- The last piece of a robot arm: grippers and other tools bolt to it.
- Tool side, a pattern already in use: 70 mm face, eight M6 on a 60 mm circle with the first at 0°, a 32 mm pilot bore 6 mm deep, two 6 mm dowels on 44 mm at 0° and 180°.
- Arm side: a reducer's output disc, 76 mm in diameter, with twelve M4 threads 10 mm deep on a 57 mm circle, at 15° and every 30° from there. The disc stands 6 mm above its housing.
- The tool face lies 12 mm beyond the disc.
- The last joint's zero is found with a two-pin gauge. One pin enters the housing that carries the reducer, the other a reamed hole in the flange's rim: 4 mm in diameter, 6 mm deep, 8 mm behind the tool face, at 22.5° anticlockwise as seen from the tool.
- Tool and load: 20 kg. Peak torque 137 N m about the axis.
- Tools are changed often. 300 a year.

Two screw circles of nearly equal size have to share one disc. Of the twelve M4 places, those at 45°, 135°, 225° and 315° fall on M6 threads, so I use the other eight. At peak each carries 137 / (0.0285 x 8) = 600 N by friction, which asks about 4 kN of clamp at a coefficient of 0.15. An M4 of class 12.9 can give that.

The threads see many tool changes, so the flange is C45, turned from a sawn blank, with the holes in its face made in one set-up.

It is 15 mm thick. A 76 mm recess, 3 mm deep, centres it on the disc and leaves 12 mm to the tool face. The M4 heads sink 4.5 mm, below that face. The rim is 84 mm in diameter to surround the recess, and steps down to 70 at the tool. It clears the reducer's housing by 3 mm.

The part in OpenSCAD (millimetres):

```openscad
// Tool flange: z = 0 is the rim's end toward the arm; the reducer's disc bears at z = 3, and the tool face is z = 15.

$fn = 96;
eps = 0.01;

CLEAR_M4 = 4.5;
SPOT_M4 = 8;

// Places on a bolt circle.
function ring(d, count, start = 0) =
    [for (k = [0 : count - 1]) polar(d / 2, start + 360 * k / count)];

function polar(r, angle) = [r * cos(angle), r * sin(angle)];

CENTRE = [[0, 0]];
WAVE_OUT = 76;
WAVE_OUTPUT = ring(57, 12, 15);
WRIST_PILOT = 3;
TOOL_T = 15;
TOOL_SEAT = 10.5;
TOOL_PILOT_H = 6;
TOOL_SKIRT_H = 11;
TOOL_D = 70;
TOOL_SKIRT = 84;
TOOL_PILOT = 32;
TOOL_HOLES = ring(60, 8);
TOOL_DOWELS = ring(44, 2);
TOOL_BOLTS = [for (k = [0 : 11]) if (k % 3 != 1) WAVE_OUTPUT[k]];
MARK_D = 4;
MARK_DEPTH = 6;
J6_MARK = 22.5;

// Flat-bottomed holes into a face; above clears what stands over it.
module sink(places, d, depth, above = eps) {
    for (p = places)
        translate([p[0], p[1], -depth])
            cylinder(d = d, h = depth + above);
}

module zero_mark() {
    rotate([0, 0, J6_MARK])
        translate([TOOL_SKIRT / 2, 0, 7])
            rotate([0, 90, 0])
                sink(CENTRE, MARK_D, MARK_DEPTH, above = 2);
}

// A pilot bore with its lead-in.
module seat(d, depth, lead) {
    rotate_extrude()
        polygon([
            [0, eps], [d / 2 + lead, eps], [d / 2 + lead, 0],
            [d / 2, -lead], [d / 2, -depth], [0, -depth]
        ]);
}

difference() {
    rotate_extrude()
        polygon([
            [0, 0], [TOOL_SKIRT / 2, 0],
            [TOOL_SKIRT / 2, TOOL_SKIRT_H], [TOOL_D / 2, TOOL_SKIRT_H],
            [TOOL_D / 2, TOOL_T - 0.5], [TOOL_D / 2 - 0.5, TOOL_T],
            [0, TOOL_T]
        ]);

    mirror([0, 0, 1])
        seat(WAVE_OUT, WRIST_PILOT, 0.5);

    translate([0, 0, TOOL_T]) {
        seat(TOOL_PILOT, TOOL_PILOT_H, 0.5);
        sink(TOOL_BOLTS, SPOT_M4 - 0.5, TOOL_T - TOOL_SEAT);
        sink(TOOL_BOLTS, CLEAR_M4, TOOL_T);
        sink(TOOL_HOLES, 6, TOOL_T);
        sink(TOOL_DOWELS, 6, TOOL_T);
    }

    zero_mark();
}
```
